A pool-cleaning robot carries its battery and motors at the rear, and its hull floods. Something must lift the tail so that the free rollers there do not take weight that the floor slopes would rather see on the driven wheels.
- Net lift: at least 3 N, unchanged after seasons at 3 m depth.
- Room, in mm, with x from the wheel axis to the rear, y from the middle, z from the floor: x 150 to 207, y ±91, z 131 to 178.
- It rests on the flat roof of the motor housing at z 131. Ribs of the tail cover come down to z 178.
- Two screw posts of the tail cover come down through this room at x 180, y ±60. They are 11.2 across at their lower end, z 143, and widen upwards by 0.7° a side. There they meet two seats that stand on the housing's roof, at most 7.7 across.
- It is laid in from above before the tail cover, without fasteners.
- 20,000 a year.

Three newtons need some 0.35 L of something very light, and a hollow box could leak. Closed-cell foam cannot fill even when it is scratched, so I mould a solid block of it, expanded in the mould from a weighed charge.

The block is 52 × 176 mm at its foot and 47 mm high, with 2° of draft: about 0.40 L. That displaces 4.0 N of water. At 0.11 kg/L the foam itself weighs 0.4 N, so about 3.5 N is left.

Two upright holes, 10.9 mm at the foot and widening upwards, let the screw posts through and keep the block from shifting. The housing's roof carries it, and the ribs of the cover stop it from floating up, so it needs no screw or glue. How much lift the foam keeps under 30 kPa over the years has to be tested.

The model, in CadQuery:

```python
"""Tail float."""

import math
import cadquery as cq

HOOD_TOP = 131
FLOAT_TOP = 178
TAIL_POSTS = [(180, 60), (216, 55)]


def slope(angle):
    return math.tan(math.radians(angle))


def cone(at, d, length, angle):
    """A boss or core of diameter d at its start, narrowing by the draft angle."""
    return cq.Workplane(obj=cq.Solid.makeCone(d / 2, d / 2 - length * slope(angle), length, cq.Vector(*at)))


height = FLOAT_TOP - HOOD_TOP
profile = cq.Sketch().rect(52, 176).vertices().fillet(6)
base = cq.Workplane("XY", origin=(180, 0, HOOD_TOP))

# drawn a little tall, then trimmed level at the top
body = base.placeSketch(profile).extrude(height + 1, taper=2)
body = body.intersect(base.box(60, 200, height, centered=(True, True, False)))

core = cone((*TAIL_POSTS[0], HOOD_TOP), 10.9, 50, -0.9)
body = body.cut(core).cut(core.mirror("XZ"))

result = body
```
